A lifting door hangs on two of these levers, which also take its gas springs; that makes 600 a year. Take the hinge axis as datum: y to the rear, z up, door shut, in mm.
- Hinge: a plastic bush with a 10.06 shank is pressed in at the axis.
- Door: a flat rib lies against the inner face from y -69 to -17 and z -37 to 10. Screws, M5, come through it at (-28,-26) and (-58,-26).
- Gas spring: its eye sits on the outer face at (-35,-66), on a shoulder screw whose M5 thread is 9.5 long. It pushes with 50 N.
- Motion: 118°, the front rising. The lever passes through a slot in the door's own skin, 11.5 ahead of the axis, and one in the fixed outer cover, 11.5 behind it. Both skins lie between z -9 and 1 there.

The lever is seen and touched when the door is open.

All three connections lie in one plane, so a flat 5 mm plate is enough. Stainless 304 needs no paint on a part that shows. It is laser-cut and tumbled, then reamed to 10 for the bush and tapped M5 in three places. The threads in the plate save loose nuts behind the door.

The slot in the cover sets the shape round the hinge. The plate is 20 wide there, with a 10 radius, which leaves 1.5 on each side at any angle. The arm only starts 14 below the axis, so with the door open it has turned up clear of the cover's skin before it leads back.

The plate then spreads forward to y -67 for the door's two screws and down to z -78 for the gas spring. The spring's thread comes out 4.5 beyond the inner face. At z -66 it passes below the door's rib.

The model, in FreeCAD:

```python
"""Door lever, drawn flat with the hinge axis at the origin: x here is the brief's y, y is its z, and the thickness runs along z."""

import math

import FreeCAD as App
import Part
from FreeCAD import Vector

PLATE_T = 5
LEVER_BOLTS = [(-28, -26), (-58, -26)]
STRUT_EYE = (-35, -66)


def path(corners):
    """Straight runs with a bend of the given radius at each corner."""
    points = [Vector(c[0], c[1], 0) for c in corners]
    edges, last = [], points[0]
    for k in range(1, len(points) - 1):
        p, r = points[k], corners[k][2]
        a, b = (points[k - 1] - p).normalize(), (points[k + 1] - p).normalize()
        half = a.getAngle(b) / 2
        start, end = p + a * (r / math.tan(half)), p + b * (r / math.tan(half))
        middle = p + (a + b).normalize() * (r / math.sin(half) - r)
        edges.append(Part.LineSegment(last, start).toShape())
        edges.append(Part.Arc(start, middle, end).toShape())
        last = end
    edges.append(Part.LineSegment(last, points[-1]).toShape())
    return edges


def holes(places, d, start, end):
    return [Part.makeCylinder(d / 2, end - start, Vector(u, v, start)) for u, v in places]


O = [(0, 0)]

# The round end about the pivot closes the outline
edges = path([(-10, 0), (-10, -14, 3), (-67, -14, 8), (-67, -36, 8), (-37, -84, 9), (10, -30, 20), (10, 0)])
edges.append(Part.Arc(Vector(10, 0, 0), Vector(0, 10, 0), Vector(-10, 0, 0)).toShape())
plate = Part.Face(Part.Wire(edges)).extrude(Vector(0, 0, PLATE_T))

result = plate.cut(holes(O, 10, 0, PLATE_T) + holes(LEVER_BOLTS + [STRUT_EYE], 5, 0, PLATE_T))
Part.show(result)
```
